We need a part that holds a stepper motor and a pump head in line, standing on the drive's steel floor. The plastic case must carry none of the head's weight. Datum: the shaft axis at the head's vertical mounting face.
- Head: two 35 mm hexagon spacers with 6 mm M4 studs, 63.5 mm apart and 12.7 mm below the shaft, each reaching 5 mm into the head.
- Motor, 0.7 kg: NEMA 23 on the shaft axis, 38.1 mm pilot, four 5 mm holes on a 47.14 mm square.
- Floor: 49.5 mm below; M4 screws from underneath at ±33 mm, 48 and 70 mm behind.
- An earth wire ends in an M4 ring.

The motor gives at most 1.26 Nm. A hand on the head's lever may push 50 N down, 36 mm ahead of the datum. Shafts within 0.6 mm. Dry; 3,000 a year.

Motor and head share one upright plate, so their alignment depends on holes cut in a single laser setting. The plate is 4 mm S235, bent once. Its foot runs back under the motor to the four floor screws.

The spacers set the plate's front face 30 mm behind the head's mounting face. The pilot hole is 38.3 mm, which centres the motor within 0.1 mm, well inside the 0.6 mm allowed.

The 50 N hand load acts about 68 mm ahead of the plate's middle, which makes 3,400 N mm. The weakest section that carries this is level with the spacers, where pilot and stud holes leave 47 mm of the 84 mm width: 3,400 / (47 × 4² / 6) = 27 MPa, far below yield.

Motor, spacers, floor screws and earth screw all go into M4 threads tapped in the plate. At 4 mm they have more than five turns, so no nuts are needed. Zinc plating keeps rust off.

CAD program (OpenSCAD, mm):

```openscad
// Motor bracket. The brief's datum, the shaft axis at the head's mounting face,
// lies at [HEAD_X, BOSS_Y, HEAD_Z]; y runs back toward the motor, and z up.

$fn = 96;
eps = 0.01;

BOTH = [1, -1];
FLOOR = 4;
BOSS_Y = -2;
HEAD_X = -29.5;
HEAD_Z = 55;
SHEET = 1.5;
SPACER_L = 35;
SPACER_IN = 5;
BRACKET_T = 4;
BRACKET_HALF = 42;
BRACKET_TOP = 86;
BRACKET_END = 76;
BOND_AT = [35, 14];
BRACKET_Z = SPACER_IN - SPACER_L;
BRACKET_Y = BOSS_Y - BRACKET_Z;
BRACKET_SCREWS = [for (a = BOTH, y = [46, 68]) [HEAD_X + a * 33, y]];
MOTOR_HOLES = [for (a = BOTH, b = BOTH) [a * 23.57, b * 23.57]];
MOTOR_PILOT = 38.1;
MOUNT_HOLES = [for (a = BOTH) [a * 31.75, -12.7]];
DECK_Z = FLOOR + SHEET;

// Round holes, d across, from z0 to z1.
module pins(places, d, z0, z1) {
    for (p = places)
        translate([p.x, p.y, min(z0, z1)])
            cylinder(d = d, h = abs(z1 - z0));
}

// Rectangle between two corners, rounded at the lower left one.
module rounded_corner(low, high, r) {
    hull() {
        translate(low + [r, r]) circle(r);
        translate([low.x + r, low.y]) square(high - low - [r, 0]);
        translate([low.x, low.y + r]) square(high - low - [0, r]);
    }
}

// Section of an L-shaped sheet, bent at an inside radius of one thickness.
module folded(corner, ends, t) {
    difference() {
        rounded_corner(corner, ends, 2 * t);
        rounded_corner(corner + [t, t], ends + [eps, eps], t);
    }
}

module bracket() {
    difference() {
        translate([HEAD_X, 0, 0])
            rotate([90, 0, 90])
                linear_extrude(2 * BRACKET_HALF, center = true)
                    folded([BRACKET_Y, DECK_Z], [BRACKET_END, BRACKET_TOP], BRACKET_T);

        translate([HEAD_X, BOSS_Y, HEAD_Z])
            rotate([90, 0, 0]) {
                pins([[0, 0]], MOTOR_PILOT + 0.2, 0, -40);
                pins(concat(MOTOR_HOLES, MOUNT_HOLES, [BOND_AT]), 4, 0, -40);
            }

        pins(BRACKET_SCREWS, 4, 0, 10);
    }
}

bracket();
```
